Four of a glass lifter's eight suction cups sit on arms that stick out from the rails of the cup frame. Measured from the frame's middle, the rail's outer face is at 180 mm and is 60 mm deep, and the cup's centre is at 380 mm; the cup hangs on a 22 mm sleeve that must slide square through the arm, and the glass lies 79 mm in front of the arm's centreline. If the other vacuum circuit fails, these four cups alone hold an 800 kg pane, upright or flat, so each arm takes 1.96 kN, or up to 2.8 kN when the pane is gripped 80 mm off centre; the frame is used in the rain, and 240 arms a year are called for.

A flat pane pulls square to the arm: 2.8 kN x 200 mm = 560 N m where the arm meets the rail. Square tube of 50 x 50 x 3 mm has 7.8 cm³, so the stress is 72 MPa. That leaves S355 plenty for jolts. An upright pane makes 2.8 x 79 = 221 N m while the arm points up or down. But the frame also turns, and on a level arm the upright pane is the hardest case: its weight bends the arm sideways with the same 560 N m and twists it with the 221 N m. The twist adds under 20 MPa of shear, which makes 80 MPa in all, still far below the 355 MPa of S355.

Square tube also gives the sleeve two flat, parallel walls 50 mm apart to guide it. The hole through them is 22.5 mm, so the sleeve slides and the cup can settle on the glass. At 50 mm the tube stays within the rail's 60 mm depth. But the rail's corners are rounded to 8 mm and leave only 44 mm flat, so the tube's front and back walls overhang the curve by 3 mm, and the weld there must fill a gap of up to 0.6 mm.

I saw it to 285 mm with square ends and drill it 200 mm from the root for the cup. Two 12 mm cross holes lie 60 mm to either side of that.

Rain gets in round the sleeve and through the cross holes. Without a drain at the root it stands 134 mm deep on the weld in an arm that points up, where it rusts the tube and can split it in a frost. So I cut a half-round notch of 5 mm radius in the root end, in the middle of each side wall, and the weld must stop at each side of both notches, so that the water runs out over the rail. A single notch drains an upright arm, but the frame also turns, and with that notch uphill water stays in the low corner. The two notches raise the 80 MPa to about 93 MPa, and even three times that at their edges, 280 MPa, stays below 355 MPa.

CAD program (FreeCAD, mm):

```python
"""Cup arm. x runs outward from its root on the rail's outer face, 180 mm from the frame's middle, and z points toward the glass."""

import FreeCAD as App
import Part
from FreeCAD import Vector

RAIL_W = 50
BAR_WALL = 3
RAIL_Y = 155
CUP_Y = 380
BAR = 50
BAR_END = 465
BAR_HOLE, BAR_HOLES = 12, (CUP_Y - 60, CUP_Y + 60)  # across the bars, to each side of a cup
CUP_SLEEVE_D = 22
SLEEVE_PLAY = 0.5
ROOT_DRAIN_D = 10  # half of it is cut from each side wall's root end, and the weld stops at each side of it


def rounded_bar(w, h, length, corner):
    """Solid bar along the x axis, w along y and h along z, with its long edges rounded."""
    bar = Part.makeBox(length, w, h, Vector(0, -w / 2, -h / 2))
    long_edges = [e for e in bar.Edges if abs(e.CenterOfMass.x - length / 2) < 1e-6 and e.BoundBox.XLength > length / 2]
    return bar.makeFillet(corner, long_edges)


def box_section(w, h, wall, length, corner=None):
    """Hollow section along the x axis, w along y and h along z. Its corners are those of EN 10219 unless a radius is given."""
    corner = corner or 2 * wall
    outer = rounded_bar(w, h, length, corner)
    inner = rounded_bar(w - 2 * wall, h - 2 * wall, length, corner - wall)
    return outer.cut(inner)


def holes(d, xs, direction):
    """Cylinders that cut through both walls of the bar at each x."""
    return [Part.makeCylinder(d / 2, 2 * BAR, Vector(x, 0, 0) - direction * BAR, direction) for x in xs]


root = RAIL_Y + RAIL_W / 2
arm = box_section(BAR, BAR, BAR_WALL, BAR_END - root)
cutters = holes(CUP_SLEEVE_D + SLEEVE_PLAY, [CUP_Y - root], Vector(0, 0, 1))
cutters += holes(BAR_HOLE, [y - root for y in BAR_HOLES], Vector(0, -1, 0))
cutters += holes(ROOT_DRAIN_D, [0], Vector(0, -1, 0))
for cutter in cutters:
    arm = arm.cut(cutter)

result = arm
Part.show(result)
```
